We need a cover for the outer face of a mecanum wheel, 400 a year. It keeps dirt and strapping out of the hub's opening, and fitters take it off to reach the wheel screws.

Measured from the wheel's axis on the flat outer plate: the opening has a radius of 40, and sunk screw heads lie out to a radius of 60. Six M4 threads, 7.7 deep, sit evenly on a 176 circle. Eight notches for the rollers' screws begin at a radius of 109 and must stay reachable with the cover on.

Trolleys knock against it, and the floor is scrubbed wet. It carries no other load.

A flat disc is enough, because the plate behind it is flat and supports it all round the opening. I laser-cut it from 1.5 mm stainless 304, which needs no coating when it gets scratched or wet.

The notches set the diameter. At 214 the edge lies at a radius of 107. The 4.5 holes let the disc shift by 0.25 on its M4 screws, so at least 1.7 mm stays free before the notches. The edge also runs 19 mm past the screw circle, so the holes aren't near it.

With M4 × 8 button screws, 6.5 mm of thread enters the 7.7 mm holes and doesn't bottom.

The part in OpenSCAD (millimetres):

```openscad
// Outer disc.

$fn = 360;

CLEAR_M4 = 4.5;
DISC_D = 214;
DISC_T = 1.5;
DISC_SCREWS = 6;
DISC_PCD = 176;

module disc_holes() {
    for (k = [0 : DISC_SCREWS - 1])
        rotate(15 + 360 * k / DISC_SCREWS)
            translate([DISC_PCD / 2, 0])
                circle(d = CLEAR_M4, $fn = 96);
}

linear_extrude(height = DISC_T)
    difference() {
        circle(d = DISC_D);
        disc_holes();
    }
```
